Heights here count from the tops of three rubber buffers, which have M3 threads at radius 28 mm from the motor's axis, 120° apart, and carry a small centrifuge's drive. The part hangs an upright motor on them: 35.8 mm across with its edge rounded 1.5 mm, its face 16 mm up, a 13 mm centring boss on the face, and two M3 holes 12.5 mm to each side. It bears 0.25 kg, 36 N mm of torque when the motor brakes and a 2 N force that turns at 7000 rpm, has to sway freely by at least 1.5 mm in a 43.8 mm opening from 5 mm up, sees some damp, and is needed 20,000 times a year.

The motor's face lies 16 mm above its supports, with little room round it. A cup drawn from 1 mm DC01 steel bridges that step in one stiff piece, and this volume pays for the press tools. It is drawn, restruck, trimmed, pierced and zinc-plated against damp.

The cup is 37.8 mm inside and 39.8 mm outside, which leaves 2 mm to the opening. The 1 mm gap round the motor also lets the top corner have an inside radius of 2.5 mm without fouling the motor's 1.5 mm edge. The flange turns out with a 4 mm radius on its underside.

A 13.1 mm centre hole locates the boss, so the two face screws, in 3.4 mm holes, only clamp. Three ears 12 mm wide reach out to the buffers, with 2 mm fillets where they leave the flange.

The part in CadQuery (millimetres):

```python
"""Motor holder. The tops of the buffers lie at z = 54, and the motor's axis is the z axis."""

from math import cos, hypot, radians, sin
import cadquery as cq

MOTOR_L = 50
MOTOR_Z = 20
MOTOR_BOSS = (13, 6)
MOTOR_SCREW_X = 12.5
SHAFT_TOP = 85.5
HOLDER_T, HOLDER_R, HOLDER_BEND, HOLDER_EAR, FLANGE_Z = 1, 18.9, 2.5, 6, 54
MOUNT_R = 28
MOUNT_H = 15
SCREW_HOLE = 3.4
MOTOR_TOP = MOTOR_Z + MOTOR_L
MOUNT_Z = FLANGE_Z - MOUNT_H


def ring(radius, angle):
    return radius * sin(radians(angle)), -radius * cos(radians(angle))


MOUNTS = [ring(MOUNT_R, a) for a in (60, 180, 300)]
MOTOR_SCREWS = [(MOTOR_SCREW_X, 0), (-MOTOR_SCREW_X, 0)]


def drawn_cup(inset):
    """All that lies under the holder's sheet or, with its thickness as inset, under its top face."""
    r, top, flange, reach = HOLDER_R + inset, MOTOR_TOP + inset, FLANGE_Z + inset, 2 * MOUNT_R
    bend, foot = HOLDER_BEND + inset, 4 * HOLDER_T - inset
    return (
        cq.Workplane("XZ")
        .moveTo(0, MOUNT_Z)
        .lineTo(reach, MOUNT_Z)
        .lineTo(reach, flange)
        .lineTo(r + foot, flange)
        .tangentArcPoint((r, flange + foot), relative=False)
        .lineTo(r, top - bend)
        .tangentArcPoint((r - bend, top), relative=False)
        .lineTo(0, top)
        .close()
        .revolve(360, (0, 0, 0), (0, 1, 0))
    )


# round body with three ears, the first drawn along +x and then turned to +y
ear = cq.Workplane("XY").center(MOUNT_R / 2, 0).slot2D(MOUNT_R + 2 * HOLDER_EAR, 2 * HOLDER_EAR).extrude(SHAFT_TOP)
outline = cq.Workplane("XY").circle(HOLDER_R + 6).extrude(SHAFT_TOP)
for angle in (0, 120, 240):
    outline = outline.union(ear.rotate((0, 0, 0), (0, 0, 1), angle))
outline = (
    outline.edges("|Z")
    .filter(lambda e: hypot(e.Center().x, e.Center().y) < MOUNT_R)
    .fillet(2)
    .rotate((0, 0, 0), (0, 0, 1), 90)
)

holes = (
    cq.Workplane("XY")
    .circle((MOTOR_BOSS[0] + 0.1) / 2)
    .pushPoints(MOTOR_SCREWS + MOUNTS)
    .circle(SCREW_HOLE / 2)
    .extrude(SHAFT_TOP)
)

holder = drawn_cup(HOLDER_T).cut(drawn_cup(0)).intersect(outline).cut(holes)

result = holder
```
